Air at up to 7 bar must not pass a fixed plastic barrier in a vane motor, from either side, and the seal that stops it should drag as little as possible on the turning hub. From shaft axis and chamber middle, the barrier's groove is 2 mm wide, with its floor at radii 6.1 and 11.4 mm and at ±4.7 mm along the axis; the seal has to reach a greased 9 mm hub, a 26 mm bore and end walls at ±6.3 mm, with 2 mm corners between bore and walls. The range is 5 to 60 °C, and 2,000 are made a year.

Four surfaces have to be sealed without a gap at the corners, so the seal is one closed frame of NBR, pressed and cured in the groove. Bonding also stops air from creeping under it.

Only a lip 0.8 mm wide touches the chamber and hub. It stands 0.2 mm proud of each surface, out of a free depth of 1.8 mm, about 11% squeeze. A lip as wide as the groove would press on two and a half times the area and cost torque at the hub.

The bed on both sides of the lip stays 0.6 mm below the sealed surfaces. Rubber hardly compresses, so the squeezed lip needs that room to bulge. The lip's outer corners follow the chamber's 2 mm radius, again 0.2 mm larger, which keeps the squeeze even round the frame.

CAD program (CadQuery, mm):

```python
"""Barrier seal. A rubber frame moulded into the barrier's groove; its lip presses on hub, bore and both end walls, with room to bulge beside it."""

import math
import cadquery as cq

DRAFT = 0.7
CHAMBER_D, CHAMBER_HALF, CHAMBER_R = 26, 6.3, 2
HUB_D = 9
SQUEEZE = 0.2
LIP_W = 0.8
BARRIER_PLAY, BARRIER_GROOVE, BARRIER_SLOT, BULGE = 0.1, 1.6, 2, 0.6


def chamber_ring(inner, grow):
    """The chamber as a solid ring from that radius out, larger by grow on its three walls."""
    r, z = CHAMBER_D / 2 + grow, CHAMBER_HALF + grow
    return (
        cq.Workplane("XY")
        .cylinder(2 * z, r)
        .edges("%CIRCLE")
        .fillet(CHAMBER_R + grow)
        .cut(cq.Workplane("XY").cylinder(2 * z, inner))
    )


half = CHAMBER_HALF - BARRIER_PLAY
lean = half * math.tan(math.radians(DRAFT))

# The drafted slot between the barrier's two lobes
slot = (
    cq.Workplane("XZ")
    .polyline([
        (BARRIER_SLOT / 2, 0),
        (BARRIER_SLOT / 2 + lean, half),
        (-BARRIER_SLOT / 2 - lean, half),
        (-BARRIER_SLOT / 2, 0),
        (-BARRIER_SLOT / 2 - lean, -half),
        (BARRIER_SLOT / 2 + lean, -half),
    ])
    .close()
    .extrude(-CHAMBER_D)
)

# The barrier's web, which fills the middle of the frame
web_in, web_out, web_half = HUB_D / 2 + BARRIER_GROOVE, CHAMBER_D / 2 - BARRIER_GROOVE, CHAMBER_HALF - BARRIER_GROOVE
web = (
    cq.Workplane("YZ")
    .polyline([
        (web_in, 0),
        (web_in + lean, -web_half),
        (web_out - lean, -web_half),
        (web_out, 0),
        (web_out - lean, web_half),
        (web_in + lean, web_half),
    ])
    .close()
    .extrude(BARRIER_SLOT, both=True)
)

lip = chamber_ring(HUB_D / 2 - SQUEEZE, SQUEEZE).intersect(
    cq.Workplane("XY").box(LIP_W, CHAMBER_D, CHAMBER_D, centered=(True, False, True))
)
bed = chamber_ring(HUB_D / 2 + BULGE, -BULGE).intersect(slot)

result = bed.union(lip).cut(web)
```
